Middle finger and thumb of a prosthetic hand each need a tie that bends the middle joint as the knuckle bends.

With the digit straight, x forward from the knuckle axis and z toward the back:
- Rear pin: 2 mm, at (5, 1.8), fixed between bracket sides 6 mm apart. The tie turns on it.
- A spring coil of 2.95 mm radius surrounds the knuckle axis, between the same sides.
- Middle joint at x = 32. The front pin, 3 × 8 mm, lies at (33.8, -5); it turns in the outer segment and must be held by the tie.
- The way through the finger is 2.1 mm wide and 6.5 mm high; the slot at the front is 2.1 mm wide, with 4.2 mm of room ahead of the pin.
- Pull: up to 470 N, at full bend.
- Sweat; no oiling.
- 800 a year.

The pins are 28.8 mm apart in length and 6.8 mm in height, so the bores stand 29.6 mm apart. The tie is flat, laser-cut from 1.5 mm phosphor bronze and reamed. That leaves 0.3 mm on each side in the 2.1 mm way. Bronze doesn't seize on a dry steel pin, but it wears: at 470 N the rear bore presses on its 2 mm pin with 157 MPa. Play will grow there, and the tie must be replaced once the fingertip rocks.

At the rear, a 2.03 mm bore turns on the pin. The eye there can't grow freely: the pin's centre is 5.3 mm from the knuckle and the coil takes 2.95 of that. An eye of 4.2 mm clears the coil by about 0.25 mm. It has 3.26 mm² beside the bore, so 470 N gives 145 MPa, and the 2.2 mm shank is just as strong. Soft phosphor bronze yields at about that stress, so the sheet must be of hard temper, which yields above 400 MPa.

At the front, a 2.98 mm bore grips the 3 mm pin. The press fit stretches that eye, so I make it 5.4 mm. Both eyes run into the shank with R4.2 fillets.

The model, in FreeCAD:

```python
"""Long link. Middle finger and thumb.

The origin lies on the rear bore's axis, in one flat face; X runs to the front bore, and Z through the thickness.
"""

import math

import FreeCAD as App
import Part
from FreeCAD import Vector

DIGITS = {
    "index": (26.5, 44, 39),
    "middle": (32, 44, 40),
    "ring": (26.5, 44, 39),
    "little": (22.5, 39, 39),
    "thumb": (32, 42, 30),
}
FINGER_TRAVEL = 90
CRANK = Vector(5, 1.8, 0)  # the rear pin, ahead of and above the knuckle axis
OUTER_CRANK = App.Rotation(Vector(0, 0, 1), -FINGER_TRAVEL).multVec(CRANK)
LINK = 1.5
LINK_SHANK = 2.2
LINK_EYE = 4.2
LINK_BORE = 2.03
FRONT_PIN_SEAT = 2.98
FRONT_EYE = 5.4


def link_length(digit):
    return (Vector(DIGITS[digit][0], 0, 0) + OUTER_CRANK - CRANK).Length


def neck(eye_radius):
    """Start, middle and end of the fillet from an eye at the origin to the shank's upper side."""
    y = LINK_SHANK / 2 + LINK_EYE
    reach = eye_radius + LINK_EYE
    center = Vector(math.sqrt(reach**2 - y**2), y, 0)
    on_eye = center * (eye_radius / reach)
    on_shank = Vector(center.x, LINK_SHANK / 2, 0)
    toward_middle = (on_eye + on_shank) * 0.5 - center
    middle = center + toward_middle * (LINK_EYE / toward_middle.Length)
    return on_eye, middle, on_shank


def link_outline(digit):
    length = link_length(digit)

    def side(sign):
        rear = [Vector(p.x, sign * p.y, 0) for p in neck(LINK_EYE / 2)]
        front = [Vector(length - p.x, sign * p.y, 0) for p in neck(FRONT_EYE / 2)]
        edges = [
            Part.Arc(*rear).toShape(),
            Part.LineSegment(rear[2], front[2]).toShape(),
            Part.Arc(*front).toShape(),
        ]
        return edges, rear[0], front[0]

    upper, rear_top, front_top = side(1)
    lower, rear_bottom, front_bottom = side(-1)
    front_eye = Part.Arc(front_bottom, Vector(length + FRONT_EYE / 2, 0, 0), front_top).toShape()
    rear_eye = Part.Arc(rear_top, Vector(-LINK_EYE / 2, 0, 0), rear_bottom).toShape()
    return Part.Face(Part.Wire([front_eye] + upper[::-1] + [rear_eye] + lower))


digit = "middle"

bar = link_outline(digit).extrude(Vector(0, 0, LINK))
bar = bar.cut(Part.makeCylinder(LINK_BORE / 2, LINK + 2, Vector(0, 0, -1)))
bar = bar.cut(Part.makeCylinder(FRONT_PIN_SEAT / 2, LINK + 2, Vector(link_length(digit), 0, -1)))

result = bar
Part.show(result)
```
